Punched in quantity, about 1.2 million a year, this sheet builds the 76.5 mm core of a servo motor's rotor. Datum: the shaft axis.

- Eight magnets a row, 15.4 mm wide and 4.5 mm high at the middle, flat underneath. Their crowns must run at radius 25.2 mm.
- There are three rows along the core, each turned 5° from the last. All three must use the same sheet.
- The shaft is 24.04 mm across. One straight key, 4 mm wide, stands up to radius 13.5 mm along the middle 70 mm of the core.
- Peak torque 19.8 N·m.
- The magnets are glued on and must find their places without a gauge.
- The core turns with the field, so the flux in it hardly changes.

Steady flux makes little eddy loss, so a 0.5 mm sheet of M400-50A will do, and 153 fill the core.

The outline is an octagon with flats 20.7 mm from the axis, which puts the 4.5 mm magnets at radius 25.2. Between neighbouring flats a nib 0.8 mm high remains. It gives each magnet a seat 15.6 mm wide, 0.1 mm clear on each side.

One sheet serves all three rows because its bore has three key notches, 130° apart on either side of the middle one. The flats repeat every 45°, so a turn of 130° moves them by only 5°. Each row simply takes the straight key in another notch.

The notches are 4.06 mm wide and reach radius 13.8, just clear of the key's top. The 24 mm bore is 0.04 mm tight on the shaft, so the key mainly sets the angle.

The part in CadQuery (millimetres):

```python
"""Rotor lamination."""

import math
import cadquery as cq

POLES = 8
SKEW = 5
ROTOR_SHEET_T = 0.5
CORE_FLAT = 20.7
CORE_BORE = 24
MAGNET_W = 15.4
CORE_KEY_W = 4
CORE_NOTCH_R = 13.8
PACK_TURN = SKEW - 3 * 360 / POLES  # a sheet has three notches so far apart, and each row takes the key in another


def polar(radius, degrees):
    return radius * math.cos(math.radians(degrees)), radius * math.sin(math.radians(degrees))


def turned(point, degrees):
    """A point (x, y) turned about the origin."""
    c, s = polar(1, degrees)
    return point[0] * c - point[1] * s, point[0] * s + point[1] * c


def core_notches():
    """The three key notches in a rotor lamination's bore."""
    width, bottom = CORE_KEY_W + 0.06, CORE_BORE / 2 - 1
    notch = (
        cq.Workplane("XY")
        .box(width, CORE_NOTCH_R - bottom, ROTOR_SHEET_T, centered=(True, False, False))
        .translate((0, bottom, 0))
        .edges("|Z and >Y")
        .fillet(0.3)
    )
    return [notch.rotate((0, 0, 0), (0, 0, 1), k * PACK_TURN) for k in (-1, 0, 1)]


def core_outline():
    """Eight flats for the magnets, with a nib between neighbours that places them."""
    seat, top = MAGNET_W / 2 + 0.1, CORE_FLAT + 0.8
    return [turned(p, k * 360 / POLES) for k in range(POLES) for p in ((top, -seat), (CORE_FLAT, -seat), (CORE_FLAT, seat), (top, seat))]


nib_root_r = math.hypot(CORE_FLAT, MAGNET_W / 2 + 0.1)

lamination = (
    cq.Workplane("XY")
    .polyline(core_outline())
    .close()
    .extrude(ROTOR_SHEET_T)
    # the outer corners of the nibs
    .edges("|Z")
    .filter(lambda e: math.hypot(e.Center().x, e.Center().y) > nib_root_r + 0.1)
    .fillet(0.3)
    .faces(">Z")
    .workplane(origin=(0, 0, 0))
    .hole(CORE_BORE)
)
for notch in core_notches():
    lamination = lamination.cut(notch)

result = lamination
```
